Between two 6205 ball bearings on a 25.01 mm shaft, something has to hold the inner rings 34 mm apart while an M8 screw at the shaft's end clamps the whole stack with up to 10 kN. The outer rings are held the same 34 mm apart by a separate sleeve of 46 mm bore, which stands still while the shaft turns at up to 10 rpm. The space is sealed and greased, and 300 are needed a year.

Length is the size that counts: a ring that is too short would load the balls against each other when the screw is tightened. So it is turned and bored from 304 tube, parted off, and then faced to 34 mm with its ends parallel.

The bore is 25.3 mm, which slides over the bearing seat without scraping it. The outside is 32 mm, so the ring bears on the inner rings alone and keeps 7 mm from the still sleeve. After 0.3 mm chamfers, each end face has about 247 mm² left. The bearing's own corner is rounded by about 1 mm, so the two touch only from 27 to 31.4 mm across, on about 202 mm², and 10 kN presses there at 50 MPa, low for 304. The chamfers also keep burrs out from between the faces, where they would tilt a bearing.

The model, in build123d:

```python
"""Inner spacer."""

from build123d import *

CART_BEARINGS = (4, 53)
CART_BEARING_W = 15
SHAFT_D = 25
SHAFT_COLLAR = 32
SHARP = "sharp"


def outline(points):
    """A polygon; a point's third number rounds that corner."""
    with BuildSketch() as sketch:
        Polygon(*[p[:2] for p in points], align=None)
        for x, y, radius in (p for p in points if len(p) > 2 and p[2]):
            fillet(sketch.vertices().sort_by_distance((x, y, 0))[0], radius)
    return sketch.sketch


def turned(profile, edge=0.5, plane=Plane.XY, mode=Mode.ADD):
    """Revolves (diameter, z) points about the plane's z, with a lead-in chamfer on each square outside corner that isn't marked SHARP."""
    points = [Vector(d / 2, z) for d, z, *_ in profile]
    sense = sum(a.cross(b).Z for a, b in zip(points, points[1:] + points[:1]))
    broken = []
    for a, b, c, given in zip(points[-1:] + points, points, points[1:] + points[:1], profile):
        u, v = b - a, c - b
        square = abs(u.dot(v)) < 1e-6 and u.cross(v).Z * sense > 0 and SHARP not in given
        if edge and square and b.X > 0 and min(u.length, v.length) > 2.5 * edge:
            broken += [b - u.normalized() * edge, b + v.normalized() * edge]
        else:
            broken.append(b)
    section = Plane(plane.origin, x_dir=plane.x_dir, z_dir=-plane.y_dir)
    revolve(section * outline([(p.X, p.Y) for p in broken]), Axis(plane.origin, plane.z_dir), mode=mode)


def sleeve(bore, d, z0, z1):
    return [(bore, z0), (d, z0), (d, z1), (bore, z1)]


bore = SHAFT_D + 0.3
d = SHAFT_COLLAR
z0 = CART_BEARINGS[0] + CART_BEARING_W
z1 = CART_BEARINGS[1]

with BuildPart() as ring:
    turned(sleeve(bore, d, z0, z1), 0.3)

result = ring.part
```
